- Job: keep a strapped-on 94 g battery from sliding on a drone's flat deck, and keep the screw heads off its wrapping.
- Datum: deck centre, nose towards -y, mm.
- Button heads 3.5 across and 1.3 high at (±10, ±10) and (0, 27.7).
- Strap slots, 13 long in y and 2.5 wide: centres (±8.4, ±20) and (±14.8, 0). They must stay usable.
- Tie holes of 3 mm at (0, 38) and (±7, 38), and a 5.2 mm hole at the centre, must stay open.
- Four air vents, rounded triangles 8.4 wide, lie 6.8 to 11.8 from the centre on ±x and ±y, and a spare 2.2 mm board hole at (0, 18). Keep the hole open, and the vents nearly so.
- The deck is clear back to y 46. From y 22 to 40 it is only 24.8 wide.
- Stuck down once; the battery is changed many times a day, outdoors, up to 40 °C.
- 3,000 a year.

Grip and weather decide the material: EPDM rubber, pressed in a shut mould that forms texture and openings in one go.

It is 2 mm thick, so the 1.3 mm screw heads stay 0.7 mm below the battery. The front pair sits in 3.9 mm holes, the next pair in notches at the waist, and the rear one in a slot.

The pad is 25.6 mm wide, which fits between the side slots. Behind the waist it overhangs the narrow part of the deck by 0.4 mm a side, which 2 mm of rubber bears. Between the rear strap slots it narrows to 14.4 mm, so the strap drops past its edge. It starts at y -13.3, just behind the front slots, and runs back to y 42.5 for a long footing.

The top is covered with staggered square pits, 0.85 mm wide and 0.8 mm deep. Their edges bite on the wrapping, and 1.2 mm of rubber remains beneath. Pits that would break into an edge are left out.

The part in build123d (millimetres):

```python
"""Battery pad."""

import math
from build123d import *

CORE_POST_R = 27.7
BUTTON_D = 3.5
STACK_PITCH = 20  # stack face: M2 on a 20 mm square
SPARE_HOLE_R = 18  # whoop board face: 25.5 mm square, set diagonally
CENTRE_HOLE_D = 5.2
TIE_X, TIE_Y, TIE_D = 7, 38, 3
PAD_T, PAD_HALF, PAD_WAIST_HALF, PAD_FRONT_Y, PAD_REAR_Y = 2, 12.8, 7.2, -13.3, 42.5
PAD_GRID, PAD_PIT, PAD_PIT_DEPTH = 2.1, 0.85, 0.8


def belt(circles):
    """The face inside a belt that runs anticlockwise round circles (x, y, r): r < 0 is a hollow, r = 0 a sharp corner."""
    runs = []
    for (x0, y0, r0), (x1, y1, r1) in zip(circles, circles[1:] + circles[:1]):
        heading = math.atan2(y1 - y0, x1 - x0) - math.asin((r1 - r0) / math.hypot(x1 - x0, y1 - y0))
        way, right = Vector(math.cos(heading), math.sin(heading)), Vector(math.sin(heading), -math.cos(heading))
        runs.append((Vector(x0, y0) + right * r0, Vector(x1, y1) + right * r1, way))
    edges = []
    for (start, end, way), (following, _, _) in zip(runs, runs[1:] + runs[:1]):
        edges.append(Edge.make_line(start, end))
        if (following - end).length > 1e-6:
            edges.append(Edge.make_tangent_arc(end, way, following))
    return Face(Wire(edges))


def mirrored(half):
    """The circles of a left half, front to rear, followed by their mirror images."""
    return half + [(-x, y, r) for x, y, r in reversed(half) if x]


def vent_outline(inner, outer, half):
    """A rounded triangle on +y that points at the centre."""
    return belt([(0, inner + 2.6, 2.6), (half - 1, outer - 1, 1), (1 - half, outer - 1, 1)])


corner = STACK_PITCH / 2
half = [(0, -9.4, -2.6), (5.6, PAD_FRONT_Y + 1, 1), (PAD_HALF - 3, PAD_FRONT_Y + 3, 3), (PAD_HALF - 1, 6.6, 1),
        (PAD_WAIST_HALF + 2.4, corner + 0.2, -2.4), (PAD_WAIST_HALF + 2, 27, -2), (PAD_HALF - 1, 32, 1), (PAD_HALF - 2, PAD_REAR_Y - 2, 2)]
with BuildSketch() as outline:
    add(belt(mirrored(half)))
    Circle(CENTRE_HOLE_D / 2 + 0.2, mode=Mode.SUBTRACT)
    with PolarLocations(0, 3, -90, 270):
        add(vent_outline(6.8, 11.6, 4.2), mode=Mode.SUBTRACT)
    with Locations((corner, -corner), (-corner, -corner)):
        Circle(1.95, mode=Mode.SUBTRACT)
    with Locations((0, SPARE_HOLE_R), (0, TIE_Y)):
        Circle(TIE_D / 2 + 0.1, mode=Mode.SUBTRACT)
    with Locations((0, CORE_POST_R + 1.7)):
        SlotCenterToCenter(3.4, BUTTON_D + 0.3, rotation=90, mode=Mode.SUBTRACT)
    with Locations((TIE_X, TIE_Y), (-TIE_X, TIE_Y)):
        SlotCenterToCenter(2, TIE_D + 0.2, rotation=90, mode=Mode.SUBTRACT)
face = outline.face()
rim = Compound(face.edges())
grid = [(i * PAD_GRID / 2, j * PAD_GRID / 2) for i in range(-12, 13) for j in range(-12, 41) if (i + j) % 2 == 0]
pits = [p for p in grid if face.is_inside(p) and rim.distance_to(p) > PAD_PIT]
with BuildPart() as pad:
    extrude(face, PAD_T, dir=(0, 0, 1))
    with Locations(*[(x, y, PAD_T) for x, y in pits]):
        Box(PAD_PIT, PAD_PIT, 2 * PAD_PIT_DEPTH, rotation=(0, 0, 45), mode=Mode.SUBTRACT)

result = pad.part
```
